Design the turning plug of a greaseless laboratory valve.

- Datum: the port axis, square to the plug's axis.
- Glass seat: 11 mm across at the datum, taper 1:5, ending 12.5 mm to each side. Two opposite 3 mm ports.
- Flow: 2 mL/s of water from a 55 mm head; shut after a quarter turn.
- Small side: a 2 mm washer lies on the glass end and must turn with the plug. Then come an O-ring (6.3 mm bore, squeezed to 2 mm) and a 6.5 mm long nut, 1/4-20. They pull with 40 N, and the plug must be free to bed in by 1 mm.
- Large side: a handle bar, 24.5 mm from the datum, shows the flow direction. From its entry side it has a 7.1 mm seat ending 1.5 mm past the plug's axis, a 6.7 mm waist 4.1 mm long and a 6.9 mm barb. Grip beads of 6.6 mm pass through first.
- Hand moment up to 200 N mm.
- Solvents and acids, 0 to 110 °C. The nut is set at the working temperature, as PTFE grows more than glass. No grease.
- 3,000 a year.

A greaseless seal against glass, in solvents and acids, points to PTFE. It can't be injection moulded, so the plug is turned from rod and then milled.

The taper starts 11 mm from the port axis, 1.5 mm short of the washer, so the nut can draw it in. A 2 mm bore passes about 2 mL/s (3.1 mm² × 1.0 m/s × 0.65). Its mouths are countersunk to 4 mm, so that no burr runs on the glass and the ports still feed the whole bore when the plug has bedded in. After 1 mm of that, the bore stands 0.5 mm past the edge of the 3 mm ports: with mouths of only 2.5 mm, 2.3 mm² would stay open and about 1.5 mL/s pass. The 4 mm countersinks are 1 mm deep, which leaves about 2 mm² under the port's edge to feed the 0.8 mm² of bore that the glass covers. After a quarter turn, about 5 mm of PTFE still seals between mouth and port.

The tail carries the 1/4-20 thread. A flat 2.3 mm from the axis keys the washer. At 40 N the thread's core sees about 2 MPa.

The head is 13.6 mm across, with 3 mm of PTFE between the handle's hole and the end face. That hole is parallel to the bore and drilled in the same set-up, so the handle shows the true setting. Its 6.6 mm land lets the beads pass; 7 mm counterbores above and below take the pressed seat and the barb.

The model, in CadQuery:

```python
"""Plug."""

from math import radians, sqrt, tan
import cadquery as cq

PLUG_D = 11
PLUG_TAPER = 1 / 5
BARREL_END = 12.5
TAIL_END = -28.5
TAIL_CHAMFER = 0.8
CENTRE_D = 2  # 60 degree centre hole for the tailstock
TAIL_ROOT_R = 0.5
THREAD_D = 6.35
FLAT = 2.3  # from the axis down to the flat that keys the washer
TAPER_START = -11  # short of the washer, so that the nut can draw the plug in
PLUG_PRESS = 0.006  # on the diameter: how far the PTFE gives under the O-ring's 40 N
BORE_D = 2
BORE_MOUTH_D = 4  # both mouths are countersunk, so that the ports feed the whole bore as the plug beds in, and no burr runs on the glass
GROOVE_X = 14.5
GROOVE_D = 9.5
GROOVE_R = 1
HEAD_D = 13.6
HEAD_END = 31
HEAD_R = 1.2
HANDLE_X = 24.5
SEAT_D = 7  # the handle's hole: a seat above, a recess for the barb below
LAND_D = 6.6  # the land between them, which lets the beads pass and holds the handle both ways
LAND_TOP = -1.5
LAND_BOTTOM = -5.5
CENTRE_DEPTH = CENTRE_D / 2 / tan(radians(30))


def taper_r(x):
    """Radius of the plug, and of the barrel's bore, at x."""
    return (PLUG_D + PLUG_TAPER * x) / 2


def section(corners):
    """A half section from its corners (r, x); a third number rounds that corner."""
    points = [c[:2] for c in corners]
    sketch = cq.Sketch().polygon([*points, points[0]])
    for r, x, radius in (c for c in corners if len(c) == 3):
        sketch = sketch.reset().vertices(cq.selectors.NearestToPointSelector((r, x, 0))).fillet(radius)
    return sketch.reset()


def plug_outline():
    """Corners (r, x) of the plug, from its tail to its head."""
    root = GROOVE_D / 2 - GROOVE_R * (sqrt(2) - 1)  # where the groove's flanks meet
    return [
        (THREAD_D / 2 - TAIL_CHAMFER, TAIL_END),
        (THREAD_D / 2, TAIL_END + TAIL_CHAMFER),
        (THREAD_D / 2, TAPER_START, TAIL_ROOT_R),
        (taper_r(TAPER_START) + PLUG_PRESS / 2, TAPER_START),
        (taper_r(BARREL_END) + PLUG_PRESS / 2, BARREL_END),
        (root, GROOVE_X, GROOVE_R),
        (HEAD_D / 2, GROOVE_X + HEAD_D / 2 - root, HEAD_R),
        (HEAD_D / 2, HEAD_END, HEAD_R),
    ]


plug = (
    cq.Workplane("ZX")
    .placeSketch(section([(0, TAIL_END + CENTRE_DEPTH), (CENTRE_D / 2, TAIL_END), *plug_outline(), (0, HEAD_END)]))
    .revolve(360, (0, 0, 0), (0, 1, 0))
)

sink = (BORE_MOUTH_D - BORE_D) / 2  # depth of the 90 degree countersinks
bore = (
    cq.Workplane("XZ")
    .polyline([
        (0, -PLUG_D),
        (BORE_MOUTH_D / 2, -PLUG_D),
        (BORE_MOUTH_D / 2, -PLUG_D / 2),
        (BORE_D / 2, -PLUG_D / 2 + sink),
        (BORE_D / 2, PLUG_D / 2 - sink),
        (BORE_MOUTH_D / 2, PLUG_D / 2),
        (BORE_MOUTH_D / 2, PLUG_D),
        (0, PLUG_D),
    ])
    .close()
    .revolve(360, (0, 0, 0), (0, 1, 0))
)
plug = plug.cut(bore)

# The handle's hole is parallel to the bore, so that the handle shows the setting
plug = plug.cut(cq.Workplane("XY", origin=(HANDLE_X, 0, 0)).circle(LAND_D / 2).extrude(HEAD_D, both=True))
for floor, way in ((LAND_TOP, 1), (LAND_BOTTOM, -1)):
    plug = plug.cut(cq.Workplane("XY", origin=(HANDLE_X, 0, floor)).circle(SEAT_D / 2).extrude(way * HEAD_D))

plug = plug.cut(
    cq.Workplane("XY", origin=(TAIL_END, 0, -FLAT - PLUG_D))
    .box(TAPER_START - TAIL_END, PLUG_D, PLUG_D, centered=(False, True, False))
)

result = plug
```
